The hollow base of a bench robot is open at its front end, where the encoder batteries sit. A lid closes it, and users take it off to change cells.
- Seat: a recess 120 wide, 152 high and 3 mm deep, with corners of radius 4.
- Fixing: four M3 threads at (±55, ±70) from the recess's centre.
- Nothing may stand out beyond the base's end face.
- Behind the recess's floor, 6 mm are free before the cells.
- Dry indoor air; hands touch it; no load but handling.
- 1,000 a year.

The lid has to drop into its recess by hand and end flush. I take 5052-H32 sheet of 3 mm, which fills the recess's depth. It is cut by laser and anodised for handling. Anodising doesn't dull a laser-cut edge, though, and users hold the plate there, so the outline's edges on both faces are broken by 0.3 mm before the plate is anodised.

The outline is 0.2 mm smaller than the recess on every side, so it is 119.6 x 151.6 mm, with the corner radius kept at 4.

Since no head may stand proud, the four holes are countersunk to 6.72 mm for M3. The sink is 1.66 mm deep and leaves 1.34 mm of straight 3.4 mm hole under it, so the heads don't pull through a sharp edge. The plate is flat on both faces and stays clear of the cells.

A plain lid would give no hold to take it off: with its screws out it still lies flush, with 0.2 mm round it. So it has an M3 thread through it at (0, 70). One of its own screws, turned a few turns into that thread, is then the handle that draws it out. Behind the thread lies the recess's floor, which keeps the screw from the cells.

The part in build123d (millimetres):

```python
"""Front plate. The batteries' lid."""

import functools
from math import acos, dist, sin, tan
from build123d import *

CLEAR = {3: 3.4, 4: 4.5, 5: 5.5, 6: 6.6, 8: 9.0}
SINK_D = 6.72


def both_sides(points):
    return [(x, side * y) for x, y in points for side in (-1, 1)]


def box(x0, x1, y0, y1, r=0):
    return [(x0, y0, r), (x1, y0, r), (x1, y1, r), (x0, y1, r)]


PLATE_W = 120
PLATE_H = 152
PLATE_R = 4
PLATE_T = 3
PLATE_PLAY = 0.2
EDGE_BREAK = 0.3  # on the cut edges that a hand meets
PLATE_HOLES = both_sides([(-55, 70), (55, 70)])
PULL_HOLE = (0, 70)  # M3 thread, in which one of the lid's screws is a handle


def rounded(corners):
    """A polygon whose corners (x, y, radius) are rounded."""
    ends = []
    for before, corner, after in zip(corners[-1:] + corners[:-1], corners, corners[1:] + corners[:1]):
        tip, r = Vector(*corner[:2]), corner[2] if len(corner) > 2 else 0
        back, on = (Vector(*before[:2]) - tip).normalized(), (Vector(*after[:2]) - tip).normalized()
        half = acos(max(back.dot(on), -1)) / 2
        ends.append((tip + back * r / tan(half), tip + (back + on).normalized() * (r / sin(half) - r), tip + on * r / tan(half)) if r else (tip, None, tip))
    with BuildSketch() as sketch:
        with BuildLine():
            for (start, middle, end), following in zip(ends, ends[1:] + ends[:1]):
                if middle is not None:
                    ThreePointArc(start, middle, end)
                if (following[0] - end).length > 1e-6:
                    Line(end, following[0])
        make_face()
    face = sketch.face()
    return face if face.normal_at().Z > 0 else -face


def chamfered(corners):
    """A half section (radius, z, chamfer) with its chamfers cut."""
    points = []
    for before, corner, after in zip(corners[-1:] + corners[:-1], corners, corners[1:] + corners[:1]):
        cut = corner[2] if len(corner) > 2 else 0
        points += [tuple(c + (o - c) * cut / dist(corner[:2], other[:2]) for c, o in zip(corner[:2], other)) for other in (before, after)] if cut else [corner[:2]]
    return points


def half_section(corners):
    return Plane.XZ * rounded(chamfered(corners))


def level(z, points=((0, 0),), up=True):
    """Places at height z that look up or down."""
    return [Location((x, y, z), (0 if up else 180, 0, 0)) for x, y in points]


@functools.cache
def bored(d, depth, lead_in=0):
    """A flat-bottomed hole below z = 0."""
    mouth = [(d / 2 + lead_in, 0), (d / 2, -lead_in)] if lead_in else [(d / 2, 0)]
    with BuildPart() as hole:
        revolve(half_section([(0, 0), *mouth, (d / 2, -depth), (0, -depth)]), Axis.Z)
    return hole.part


def countersunk(depth):
    return bored(CLEAR[3], depth, (SINK_D - CLEAR[3]) / 2)


CUT = Mode.SUBTRACT
PLATE_OUTLINE = box(PLATE_PLAY - PLATE_W / 2, PLATE_W / 2 - PLATE_PLAY, PLATE_PLAY - PLATE_H / 2, PLATE_H / 2 - PLATE_PLAY, PLATE_R)

with BuildPart() as plate:
    extrude(rounded(PLATE_OUTLINE), PLATE_T)
    chamfer(plate.edges().filter_by(Plane.XY), EDGE_BREAK)
    with Locations(*level(PLATE_T, PLATE_HOLES)):
        add(countersunk(PLATE_T), mode=CUT)
    with Locations(*level(PLATE_T, [PULL_HOLE])):
        add(bored(3, PLATE_T), mode=CUT)

result = plate.part
```
